- Surrounds a 25 mm tow pin where it rises through a vehicle's deck, and lies under the heads of the screws that hold the pin's mechanism below.
- Datum: pin axis and deck top, 285 mm above the floor.
- The deck has a 28 mm hole for the pin. Four M6 socket screws stand on a 60 mm square.
- The lowered pin's top is level with the deck; raised, it stands 50 mm above. Bushes below guide it, so this part must not touch it.
- A jerk on the pin can pull each screw with about 1.2 kN.
- Cart undersides pass at 305 mm.
- Dusty halls; screws undone for service. 300 a year.

The screws pull hard and get undone, so I want unpainted metal under their heads: paint would creep and let them loosen. The collar is laser-cut from 3 mm S235, tumbled and zinc-plated.

It is a 76 mm square with 6 mm corners. The M6 heads, 10 mm across on a 60 mm square, end 3 mm inside its edge, and the plate spreads their load over the painted deck. The middle hole is 26 mm: 0.5 mm clear of the pin all round, yet tighter than the deck's 28 mm, so less dirt falls in. The screw holes are 6.6 mm.

With 6 mm heads on 3 mm of plate the top is at 294 mm, 11 mm under the lowest cart. The lowered pin lies 3 mm below the collar's face, so nothing catches on it.

The model, in CadQuery:

```python
"""Pin collar."""

import cadquery as cq

WALL = 3  # thickness of the collar
COLLAR = 76
COLLAR_PITCH = 60
PIN_D = 25
CLEAR = {3: 3.4, 4: 4.5, 5: 5.5, 6: 6.6, 8: 9, 10: 11}  # ISO 273


collar = (
    cq.Workplane("XY")
    .box(COLLAR, COLLAR, WALL, centered=(True, True, False))
    .edges("|Z")
    .fillet(6)
    .faces(">Z")
    .workplane(origin=(0, 0, WALL))
    .hole(PIN_D + 1)
    .rarray(COLLAR_PITCH, COLLAR_PITCH, 2, 2)
    .hole(CLEAR[6])
)

result = collar
```
